In a camera bag, the dark slides of a film holder must not creep out. Design a catch that can hold either of two slides, or neither, and is set by finger. It mounts in the wooden end face of the holder.

Datum: the catch's axis where it leaves the wood, midway between the two slide handles. Each handle is a rounded loop between 2.4 and 6.0 mm from the middle plane, one above and one below, reaching 9.6 mm out from the wood. With the catch off, both must pass freely. A tug of 50 N acts on a handle 4.2 mm off the axis. The wood is cherry, 7.6 mm thick for the first 7.2 mm of depth, then only 4 mm, and can be drilled 13 mm deep. The whole catch should stand out less than 15 mm. There are two on each holder, 40,000 a year, and they must keep their setting.

One bent wire does it: a shank screwed into the wood and a leg that swings behind either handle. Turned sideways, the 2 mm wire lies between the loops with 1.4 mm clear on each side.

The tug bends the plain shank with 50 × 4.2 = 210 N·mm, or 270 MPa, and the thread's thinner core sees more, so I use 23MnB4, hardened after bending. The shank goes 12 mm deep to spread that moment in the wood, about 4.4 MPa at the peak. This is close to cherry's limit and should be tested, as should splitting where the wood is thin. A thread rolled on the buried end grips the wood and keeps the setting.

Outside, the shank runs 7.7 mm straight, then bends through 80 degrees on a 3 mm centreline radius. That leaves the leg 0.1 to 0.5 mm behind the loop. The leg reaches 8 mm from the axis, past the whole loop. It stands out 12.6 mm.

CAD program (CadQuery, mm):

```python
"""Slide lock. The shank leaves the wood at the origin."""

import math

import cadquery as cq

LOCK_D = 2
LOCK_OUT = 7.7
LOCK_R = 3
LOCK_BEND = 80
LOCK_LEG = 5.6
LOCK_CHAMFER = 0.3
LOCK_IN = 12


def bend_point(angle):
    a = math.radians(angle)
    return (LOCK_OUT + LOCK_R * math.sin(a), LOCK_R * (1 - math.cos(a)))


path = (
    cq.Workplane("XY")
    .moveTo(-LOCK_IN, 0)
    .lineTo(LOCK_OUT, 0)
    .threePointArc(bend_point(LOCK_BEND / 2), bend_point(LOCK_BEND))
    .polarLine(LOCK_LEG, LOCK_BEND)
)

lock = (
    cq.Workplane("YZ", origin=(-LOCK_IN, 0, 0))
    .circle(LOCK_D / 2)
    .sweep(path)
    .faces("%PLANE")
    .edges()
    .chamfer(LOCK_CHAMFER)
)

result = lock
```
